Inside the right arm of a waiter figure, something must carry the tray's load from the hand to the shoulder. The arm's shell carries none of it.

Datum: the shoulder bar's axis at the figure's centre line. The bar is a 25 mm square steel tube with 2 mm walls, ending 95 mm out, with 6 mm cross holes fore and aft at 50 and 80 mm. A 14 mm cable hole at its middle must stay free. The upper arm hangs 142 mm out. The forearm's axis is 206.5 mm below the datum and runs forward. Two M5 screws come down through the plastic hand at 227 and 263 mm forward, inside steel spacers 8 mm across that must bear on this part.

The shell is 57 mm wide inside at the upper arm and 33 mm high at the wrist, and a cable shares it. Worst load: 60 N at 230 mm forward, plus a guest's 100 N at 380 mm. 200 a year.

The bar is 21 mm square inside, so a 20 mm round tube slides into it and can simply be pinned. One S235 tube with 2 mm walls, bent twice at 40 mm radius, then follows the whole arm without a weld.

The upper arm is bent most: 60 × 0.23 + 100 × 0.38 = 52 N m. Over the tube's 464 mm³ that is 112 MPa, against 235.

In the shoulder the same 52 N m becomes twist, which a round tube in a square bar cannot hold by shape. Two 6 mm spring pins take it, at about 1,440 N on each of the tube's walls, or 120 MPa of bearing. With a pin's two holes taken out, the tube's wall there carries about 65 MPa in shear. The tube starts 38 mm from the centre, clear of the cable hole.

At the hand the upper wall has 8.2 mm holes and the lower wall 5.5 mm. The spacers pass the first and stand on the second, so the screws squeeze neither the hand nor the tube. The holes are drilled in a jig after bending, which keeps them square to the finished arm.

CAD program (FreeCAD, mm):

```python
"""Right arm tube. The origin is on the floor, 1262.5 mm straight below the brief's datum; the figure faces -y, and its right is -x."""

import math

import FreeCAD as App
import Part
from FreeCAD import Vector

CLEAR = {3: 3.4, 4: 4.5, 5: 5.5, 6: 6.6, 8: 9}  # clearance holes, ISO 273 medium
SPRING_PIN_D = 6
UP = Vector(0, 0, 1)
BACK = Vector(0, 1, 0)
ARM_X = 142
HAND_SCREW_Y = (-227, -263)
HAND_SLEEVE_D = 8
BAR_W = 25
BAR_Z = 1250
TUBE_D = 20
TUBE_WALL = 2
SHOULDER_Z = BAR_Z + BAR_W / 2
TUBE_START_X = 38
ARM_PIN_X = (50, 80)
FOREARM_Z, ELBOW_R, TUBE_END_Y = 1056, 40, -275


def arm_path(side):
    """Out of the shoulder bar, down the upper arm, and forward into the hand."""
    return [
        Vector(side * TUBE_START_X, 0, SHOULDER_Z),
        Vector(side * ARM_X, 0, SHOULDER_Z),
        Vector(side * ARM_X, 0, FOREARM_Z),
        Vector(side * ARM_X, TUBE_END_Y, FOREARM_Z),
    ]


def fillet_polyline(points, radius):
    """A wire through points, with its square corners rounded to radius."""
    edges = []
    start = points[0]
    for before, corner, after in zip(points, points[1:], points[2:]):
        way_in = (corner - before).normalize()
        way_out = (after - corner).normalize()
        arc_start = corner - way_in * radius
        arc_middle = corner + (way_out - way_in) * (radius * (1 - math.sqrt(0.5)))
        arc_end = corner + way_out * radius
        edges.append(Part.LineSegment(start, arc_start).toShape())
        edges.append(Part.Arc(arc_start, arc_middle, arc_end).toShape())
        start = arc_end
    edges.append(Part.LineSegment(start, points[-1]).toShape())
    return Part.Wire(edges)


def sweep_circle(path, start, way, radius):
    """A solid rod of the given radius along path."""
    profile = Part.Wire([Part.makeCircle(radius, start, way)])
    return path.makePipeShell([profile], True, False)


side = -1

points = arm_path(side)
path = fillet_polyline(points, ELBOW_R)
outside = sweep_circle(path, points[0], Vector(side, 0, 0), TUBE_D / 2)
inside = sweep_circle(path, points[0], Vector(side, 0, 0), TUBE_D / 2 - TUBE_WALL)
tube = outside.cut(inside)

for x in ARM_PIN_X:
    tube = tube.cut(Part.makeCylinder(SPRING_PIN_D / 2, 2 * TUBE_D, Vector(side * x, -TUBE_D, SHOULDER_Z), BACK))

for y in HAND_SCREW_Y:  # a steel sleeve stands on the lower wall, so that the screw crushes neither hand nor tube
    tube = tube.cut(Part.makeCylinder(CLEAR[5] / 2, 2 * TUBE_D, Vector(side * ARM_X, y, FOREARM_Z - TUBE_D), UP))
    tube = tube.cut(Part.makeCylinder(HAND_SLEEVE_D / 2 + 0.1, TUBE_D, Vector(side * ARM_X, y, FOREARM_Z), UP))

result = tube
Part.show(result)
```
